Design the large gear on the rear axle of a solar toy car, 30 teeth of module 1 and 20 degrees. It meshes with a ten-tooth pinion 4 mm wide, tip radius 6 mm, root radius 3.65 mm, teeth thinned by 0.15 mm, at 20 mm centres that close to 19.8 under the car's weight. The axle is a plain 3 mm square wooden stick, corners rounded to 0.4 mm; the gear is pushed along it by hand and passes the place where a wheel will later grip the middle of the flats, so that must stay unmarked. Other models plug the same sticks in off centre as cranks, at 10 mm and about 7 mm throw. The floor is 22 mm below the axle and needs 5 mm of clearance. Torque reaches 1.2 mN m, all runs dry, and the need is 50,000 a year.

The closing centres decide the teeth. I shift them inward by 0.2 mm, so the tip radius is 15.8 mm and the mesh keeps about 0.3 mm of backlash at 19.8 mm. The floor clearance comes to 6.2 mm.

Acetal suits dry running. Tooth load is only 1.2 / 15 = 0.08 N, so the body can be thin: 4 mm wide at the teeth, with a 1.6 mm web and a rim about 1.15 mm thick under the roots. The part is moulded with a pin gate on its hub, which keeps the teeth clean.

The centre bore is an eight-pointed star that takes the square stick by its corners. Its lands are 0.12 mm tight and cut back by a 3.3 mm circle, so they miss the middle of the flats. Five more stars serve as crank sockets, four at 10 mm radius and one at 7.07 mm. Each has a boss 7.4 mm across at the full 4 mm width, so that a crank stick stands square.

The model, in build123d:

```python
"""Gear. Rim, web and hub, with five more star sockets for crank sticks."""

import math
from build123d import *

LEAD = 0.3  # lead-in of holes, pegs and sockets
STICK = 3
STAR_R, STAR_SLOT = 2.7, 0.8  # star bore: it takes a stick by its corners
STAR_FLATS, STAR_CLEAR = STICK - 0.12, 3.3  # its blunt lands grip lightly, and clear the middle of the flats, where the wheels bite
STAR_BOSS = 7.4
MODULE, PRESSURE_ANGLE = 1, 20
GEAR_TEETH = 30
BACKLASH, DEDENDUM = 0.15, 1.35  # off each gear's teeth, and their depth in modules
GEAR_SHIFT = -0.2  # the car's weight lifts the axle so far in its bushings, toward the pinion
GEAR_W, GEAR_WEB, GEAR_RIM_R = 4, 1.6, 12.3
GEAR_SOCKET_R = 10
DOWN = Align.CENTER, Align.CENTER, Align.MAX


def polar(r, degrees):
    return r * math.cos(math.radians(degrees)), r * math.sin(math.radians(degrees))


def facing(origin, way, across=None):
    """A place whose z axis points that way, and its x axis across."""
    return Plane(origin, x_dir=across, z_dir=way).location


def star(length, flats=STAR_FLATS, slot=STAR_SLOT, clear=STAR_CLEAR):
    """The eight-pointed bore with a lead-in at each end, centred on z = 0; clear: the circle that blunts its lands."""
    with BuildPart() as bore:
        with BuildSketch():
            Rectangle(flats, flats)
            Rectangle(flats, flats, rotation=45)
            with PolarLocations(0, 4, angular_range=180):
                SlotOverall(2 * STAR_R, slot)
            if clear:
                Circle(clear / 2)
        extrude(amount=length / 2, both=True)
        with Locations(facing((0, 0, length / 2), (0, 0, 1)), facing((0, 0, -length / 2), (0, 0, -1))):
            Cone(flats / 2, flats / 2 + 2 * LEAD, 2 * LEAD, align=DOWN)
    return bore.part


def involute_teeth(module, teeth, shift=0.0, backlash=0.0, dedendum=1.25, undercut=0.0):
    """A spur gear's outline, with a tooth on +x."""
    angle, pitch_r = math.radians(PRESSURE_ANGLE), module * teeth / 2
    base, tip, root = pitch_r * math.cos(angle), pitch_r + module * (1 + shift), pitch_r - module * (dedendum - shift)
    thick = module * (math.pi / 2 + 2 * shift * math.tan(angle)) - backlash

    def half(r):
        a = math.acos(min(base / r, 1))
        return math.degrees(thick / 2 / pitch_r + math.tan(angle) - angle - math.tan(a) + a)

    form = base + undercut / 2  # where the involute begins
    neck = (root + form) / 2
    radii = [form + (tip - form) * (k / 4) ** 1.5 for k in range(5)]
    with BuildSketch() as outline:
        with BuildLine():
            for k in range(teeth):
                at, step = 360 * k / teeth, 360 / teeth
                for side in (-1, 1):
                    foot, start = polar(root, at + side * half(root)), polar(form, at + side * half(form))
                    if undercut:
                        ThreePointArc(foot, polar(neck, at + side * (half(neck) - math.degrees(undercut / neck))), start)
                    else:
                        Line(foot, start)
                    Spline(*[polar(r, at + side * half(r)) for r in radii])
                ThreePointArc(polar(tip, at - half(tip)), polar(tip, at), polar(tip, at + half(tip)))
                ThreePointArc(polar(root, at + half(root)), polar(root, at + step / 2), polar(root, at + step - half(root)))
        make_face()
    return outline.sketch


sockets = [(0, 0), *[polar(GEAR_SOCKET_R, a) for a in (45, 135, 225, 315)], (-polar(GEAR_SOCKET_R, 45)[0], 0)]
with BuildPart() as gear:
    extrude(involute_teeth(MODULE, GEAR_TEETH, GEAR_SHIFT, BACKLASH, DEDENDUM), GEAR_W / 2, both=True)
    with BuildSketch(Plane.XY.offset(GEAR_WEB / 2), Plane.XY.offset(-GEAR_W / 2)):
        Circle(GEAR_RIM_R)
        with Locations(*sockets):
            Circle(STAR_BOSS / 2, mode=Mode.SUBTRACT)
    extrude(amount=(GEAR_W - GEAR_WEB) / 2, mode=Mode.SUBTRACT)
    with Locations(*sockets):
        add(star(GEAR_W), mode=Mode.SUBTRACT)

result = gear.part
```
